- Slides on a post of a plate shaker, locks at any height and anchors one latch of the lid above.
- Datum: post axis (9.5 mm, stainless); x and y point inward from the tray's corner.
- Hand knob: M6 stud along x, from outside, pressing on the post; tightened to about 1.5 N m.
- Latch: vertical axis at (22.5, -4.5). An 11.6 mm rubber stem comes down through the block, and a 15 mm washer pulls up from below with 160 N.
- Crossbar to the neighbouring block: along x, axis at y = -14, shoulder at x = 37, spigot 6.03 mm across and 9 mm long, pressed in.
- Room: the lid's flange starts at x = 38.5, its pad at y = 14.
- Sideways load 60 N, rotating at up to 2,500 rpm.
- Two left and two right hands, 8,000 pieces a year.

Four axes meet in this block: post, knob, latch and crossbar. A 12 mm plate of 6061-T6 holds them all. Every feature is symmetrical about the plate's middle, so the block turned over serves the other hand.

The outline is laser-cut, then the holes are reamed, drilled and tapped. The post's bore is 9.8 mm, which slides easily. With 0.3 mm of play in 12 mm of length the block alone could tilt by 1.4 degrees, so it relies on the crossbar to stay square.

The M6 thread has nearly 10 mm of engagement. At 1.5 N m the stud presses with about 1.5 / (0.2 x 0.006) = 1,250 N. Friction of 0.15 on both sides of the post holds 375 N, against the latch's 160 N.

The latch hole is 12 mm, a loose guide for the rubber stem. The crossbar's hole is 10.5 mm deep, so the spigot does not bottom. Only 1.6 mm of metal is left between these two holes, so their positions need care.

CAD program (CadQuery, mm):

```python
"""Slide block. About its post; turned over, it fits the next corner."""

import cadquery as cq

POST_X = 123.5
POST_Y = 144
LID_L = 330
LID_FLANGES = (170, 260)
BLOCK_T = 12
BLOCK_END = 14.5
BLOCK_BORE = 9.8
BAR_Y = 158
BAR_HALF = LID_FLANGES[0] / 2 + 1.5
SPIGOT_D = 6
SPIGOT_L = 9
LATCH_X = 101
LATCH_Y = 148.5
LATCH_BORE = 12


def outline(*corners):
    """A block through (x, y) corners, anticlockwise; the third number rounds its corner."""
    body = (
        cq.Workplane("XY", origin=(0, 0, -BLOCK_T / 2))
        .polyline([c[:2] for c in corners])
        .close()
        .extrude(BLOCK_T)
    )
    for x, y, r in corners:
        body = body.edges("|Z").edges(cq.selectors.NearestToPointSelector((x, y, 0))).fillet(r)
    return body


end, front = POST_X - BAR_HALF, POST_Y - LID_L / 2
block = (
    outline((-BLOCK_END, -8, 1.5), (4.5, -8, 2.5), (6.5, front, 2), (end, front, 1.5), (end, 9, 1.5), (-BLOCK_END, 9, 1.5))
    .faces(">Z")
    .workplane(origin=(0, 0, 0))
    .pushPoints([(0, 0)])
    .hole(BLOCK_BORE)
    .pushPoints([(POST_X - LATCH_X, POST_Y - LATCH_Y)])
    .hole(LATCH_BORE)
    .cut(cq.Workplane("YZ").circle(3).extrude(-BLOCK_END))
    .cut(
        cq.Workplane("YZ", origin=(end, POST_Y - BAR_Y, 0))
        .circle(SPIGOT_D / 2)
        .extrude(-(SPIGOT_L + 1.5))
    )
)

result = block
```
